A round pool cleaner, 330 mm across, is lifted out of the water by this handle. It folds back over the body when not in use.

- Pivot axis: 13.6 mm behind the body's middle. A bush ends at 114.5 mm to either side, and a 4.2 mm tapping screw stands 12 mm out of it.
- Each bush sits in a hump on the body's side, in a boss 16 mm across whose face is 114 mm out. Under the boss the hump swells outward: in the body's middle plane it is 117 mm out at 13 mm below the pivot. The feet swing past it.
- In the body's middle plane a fin about 3 mm thick stands at each side, from 92 to 149 mm out, and rises 11 to 20 mm above the pivot. It stops the raised handle after 98° of swing.
- Folded, it may rest on the body's flanks 123 mm out, 28 to 48 mm behind the pivot and about 11 mm below it.
- Folded, it stays within 165 mm of the body's centre and 70 mm above the pivot.
- Load: 100 N at the middle, pulled by one hand.
- Sun, chlorine and salt water; 50,000 a year.

The handle lives outdoors, so I mould it in ASA, which stands the sun. It is an arch open from below: a top 4 mm thick and 31 mm wide at the grip, with a skirt along each edge. That cores out from one side and keeps the wall even. As a beam over 229 mm, 100 N gives 5,700 N·mm. The pull runs in line with the pivot, 24° off the plane of the grip's top, so the section bends both ways. Across its width, 5,200 N·mm over about 900 mm³ is 6 MPa; through its thickness, 2,300 N·mm over about 90 mm³ at the skirt's lower edge is 26 MPa. Together that is about 31 MPa, and ASA yields at about 45 MPa.

Each foot has two ears with a 2 mm gap between them, so that the screw finds enough plastic without a thick lump. Their pilot hole is about 3.2 mm at the foot and widens outward, because a slide draws its pin that way.

Two keels, 3.2 mm thick and cut to the flank's shape, carry the folded handle. The feet stay 1.5 mm clear of the fins. A narrow flat on each inner edge meets the fin at 98°, so the stop is a face and not a corner.

The part in CadQuery (millimetres):

```python
"""Handle, as it lies folded: x across the body, y to the rear from its middle, z up from the pool's floor, which is 127 below the pivot."""

import math
import cadquery as cq

FLANK = [  # x, and y, z of half a section
    (42, [(0, 168), (30, 166), (55, 161), (71, 154), (84, 145), (98, 131), (125, 97), (168, 41)]),
    (80, [(0, 149), (30, 147.5), (55, 143), (72, 135.5), (85, 124.5), (97, 111), (122, 80), (160, 33)]),
    (112, [(0, 128.5), (30, 127), (54, 122.5), (70, 115.5), (82, 106.5), (93, 96), (118, 69), (150, 35)]),
    (142, [(0, 110), (28, 109), (48, 105), (63, 98.5), (78, 90), (90, 81), (112, 61), (140, 34)]),
    (172, [(0, 93), (26, 92), (44, 89), (58, 84), (72, 77), (84, 68), (104, 51), (128, 29)])]
FIN = [(92, 100), (92, 147.5), (144.5, 138.5), (149, 100)]  # x, z
FIN_T = 2.6
HANDLE = [((0, 117, 176.5), (0, 148, 175), 7.5, 6), ((22, 117, 176.5), (24, 148, 175), 7.5, 6), ((44, 116.5, 175.5), (51, 147, 174), 7.5, 6),
          ((62, 112.5, 172.5), (78, 136.5, 169.5), 8.5, 6), ((77.5, 101.5, 167.5), (99, 119, 158.5), 10, 6), ((90.5, 86, 160), (114, 100, 142.5), 10.5, 6),
          ((100.5, 67, 152), (124.5, 77, 129), 11, 6), ((107.5, 48, 144.5), (134, 52, 122), 11, 6), ((112.5, 31, 139.5), (140.5, 32, 119.5), 7, 6),
          ((114.5, 15, 139), (145, 15, 117.5), 5.3, 5), ((116.5, 0, 138), (147, 0, 116.5), 5, 5)]
HANDLE_WALL, HANDLE_SKIRT = 4, 4.5
PIVOT_Y, PIVOT_Z, PIVOT_X = 13.6, 127, 114
FOOT_X, FOOT_GAP, HANDLE_SWING = PIVOT_X + 0.5, 1.5, 98
KEEL_X, KEEL_T, KEEL = 123, 3.2, [(42, 127.6), (51, 111), (56, 111), (62, 127.6)]  # y, z of the lugs that it rests on when folded
PILOT = {2.2: 1.8, 2.9: 2.35, 3.5: 2.8, 4.2: 3.35}


def tan(degrees):
    return math.tan(math.radians(degrees))


def slab(w, l, z0, z1, draft=1.0, at=(0, 0)):
    """A block, w by l at z0, that narrows toward z1."""
    less = abs(z1 - z0) * tan(draft)
    return (
        cq.Workplane("XY", origin=(*at, z0))
        .rect(w, l)
        .workplane(offset=z1 - z0)
        .rect(w - 2 * less, l - 2 * less)
        .loft(ruled=True)
    )


def prism(points, x0, x1):
    """A polygon in the YZ plane, drawn out from x0 to x1."""
    return cq.Workplane("YZ", origin=(x0, 0, 0)).polyline(points).close().extrude(x1 - x0)


def beyond(origin, normal):
    """The space past a plane that runs along y."""
    return cq.Workplane(cq.Plane(origin, (0, 1, 0), normal)).rect(400, 400).extrude(200)


def rounded(points, radii):
    """A polygon with a radius at each corner."""
    face = cq.Face.makeFromWires(cq.Wire.makePolygon(points, close=True))
    for point, r in zip(points, radii):
        if r:
            corner = min(face.Vertices(), key=lambda v: (v.Center() - point).Length)
            face = face.fillet2D(r, [corner])
    return face.outerWire()


def both_ways(rows):
    """Rows that start at 0, continued to the negative side."""
    return [(-row[0], *row[1:]) for row in rows[:0:-1]] + list(rows)


def flank():
    """The crowned panel on the +x side."""
    steps = [-11, -7.5, -5.4, -4.4, -3.4, -2.4, -1.3, 0, 1.3, 2.4, 3.4, 4.4, 5.4, 7.5, 11]
    sections = []
    for x, half in FLANK:
        run = [cq.Vector(x, y, z) for y, z in both_ways(half)]
        feet = [run[-1], cq.Vector(x, run[-1].y, 12), cq.Vector(x, run[0].y, 12), run[0]]
        crown = cq.Edge.makeSpline(run, parameters=steps)
        sections.append(cq.Wire.assembleEdges([crown, *(cq.Edge.makeLine(a, b) for a, b in zip(feet, feet[1:]))]))
    return cq.Workplane(obj=cq.Solid.makeLoft(sections))


def fin_half(z):
    return FIN_T / 2 + (FIN[1][1] - z) * tan(0.6)


def handle_loft(section, first=0):
    """A loft along the handle; section(a, b, deep_a, deep_b, out) gives the wire between its edges a and b."""
    rows = [((-a[0], *a[1:]), (-b[0], *b[1:]), da, db) for a, b, da, db in HANDLE[:0:-1]] + HANDLE
    wires = []
    for a, b, da, db in rows[first:len(rows) - first]:
        a, b = cq.Vector(*a), cq.Vector(*b)
        wires.append(section(a, b, da, db, cq.Vector(b.x - a.x, b.y - a.y, 0).normalized()))
    return cq.Workplane(obj=cq.Solid.makeLoft(wires))


def handle_form():
    def section(a, b, da, db, out):
        corners = [a + cq.Vector(0, 0, -da) - out * (da * tan(3)), a, b, b + cq.Vector(0, 0, -db) + out * (db * tan(3))]
        return rounded(corners, (0, 1.2, 2, 0))
    return handle_loft(section)


def arch(r, x0, x1, y, z, foot, draft=1.0):
    """A round-ended lug along x whose sides run on, with draft, to the height foot."""
    way, half = math.copysign(1, z - foot), r + abs(z - foot) * tan(draft)
    return (
        cq.Workplane("YZ", origin=(x0, 0, 0))
        .moveTo(y - r, z)
        .threePointArc((y, z + way * r), (y + r, z))
        .lineTo(y + half, foot)
        .lineTo(y - half, foot)
        .close()
        .extrude(x1 - x0)
    )


def handle_hole():
    r, length = (PILOT[4.2] - 0.12) / 2, 140 - (FOOT_X - 1)
    cone = cq.Solid.makeCone(r, r + length * tan(0.6), length, cq.Vector(FOOT_X - 1, PIVOT_Y, PIVOT_Z), cq.Vector(1, 0, 0))
    return cq.Workplane(obj=cone)


def handle_body():
    def channel(a, b, da, db, out):
        run = (b - a).dot(out)
        along, down = (b - a) * (1 / run), cq.Vector(0, 0, -HANDLE_WALL * (b - a).Length / run)
        p, q = a + along * HANDLE_SKIRT + down, b - along * HANDLE_WALL + down
        drop = cq.Vector(0, 0, -12)
        return cq.Wire.makePolygon([p, q, q + drop + out * 0.6, p + drop - out * 0.6], close=True)

    reach, toe = PIVOT_Y - fin_half(PIVOT_Z) - 0.3, fin_half(PIVOT_Z) + FOOT_GAP
    (ax, _, az), (bx, _, bz) = HANDLE[-2][:2]

    handle = handle_form().cut(handle_loft(channel, 2))  # cored from below

    ahead = prism([(PIVOT_Y, 150), (-10, 150), (-10, 100), (0, 100), (0, PIVOT_Z), (PIVOT_Y, PIVOT_Z)], -160, 160)
    handle = handle.cut(ahead.cut(cq.Workplane("YZ", origin=(-170, PIVOT_Y, PIVOT_Z)).circle(reach).extrude(340)))
    handle = handle.cut(prism([(toe + 0.2, 100), (toe, PIVOT_Z), (toe + 0.2, 150), (-10, 150), (-10, 100)], -160, 160))  # the feet meet the fins only when a hand leans on it

    heel = cq.Wire.makePolygon(
        [cq.Vector(FOOT_X - 4, toe + 5.6, 125), cq.Vector(FOOT_X + 6, toe - 0.6, 125), cq.Vector(FOOT_X - 4, toe - 0.6, 125)], close=True)
    heel = cq.Workplane(obj=cq.Solid.extrudeLinear(heel, [], cq.Vector(0, 0.4, 20)))
    handle = handle.cut(heel.mirror("YZ", union=True))  # their inner corners clear the humps on the body's sides

    keel = (
        prism(KEEL, KEEL_X - 5, KEEL_X + 5)
        .intersect(slab(KEEL_T, 200, KEEL[0][1], 100, 0.6, (KEEL_X, 0)))
        .cut(flank())
    )
    handle = handle.union(keel.mirror("YZ", union=True))

    stop = (
        prism([(-12, 125), (fin_half(125), 125), (fin_half(144), 144), (-8, 157), (-12, 157)], 104, 125)
        .rotate((0, PIVOT_Y, PIVOT_Z), (1, PIVOT_Y, PIVOT_Z), -HANDLE_SWING)
    )
    handle = handle.cut(stop.mirror("YZ", union=True))  # a narrow flat on each inner edge lies on the fin when it is raised

    ears = (
        arch(4.6, FOOT_X - 1, 133, PIVOT_Y, PIVOT_Z, 140)
        .cut(beyond((ax, 0, az - 2.5), (az - bz, 0, bx - ax)))
        .intersect(beyond((FOOT_X, 0, PIVOT_Z), (1, 0, tan(0.7))))
        .cut(slab(2, 14, 115, 140, 0.6, (FOOT_X + 5.2, PIVOT_Y)))  # two, to keep the wall even
    )
    return handle.union(ears.mirror("YZ", union=True))


result = handle_body().cut(handle_hole().mirror("YZ", union=True))
```
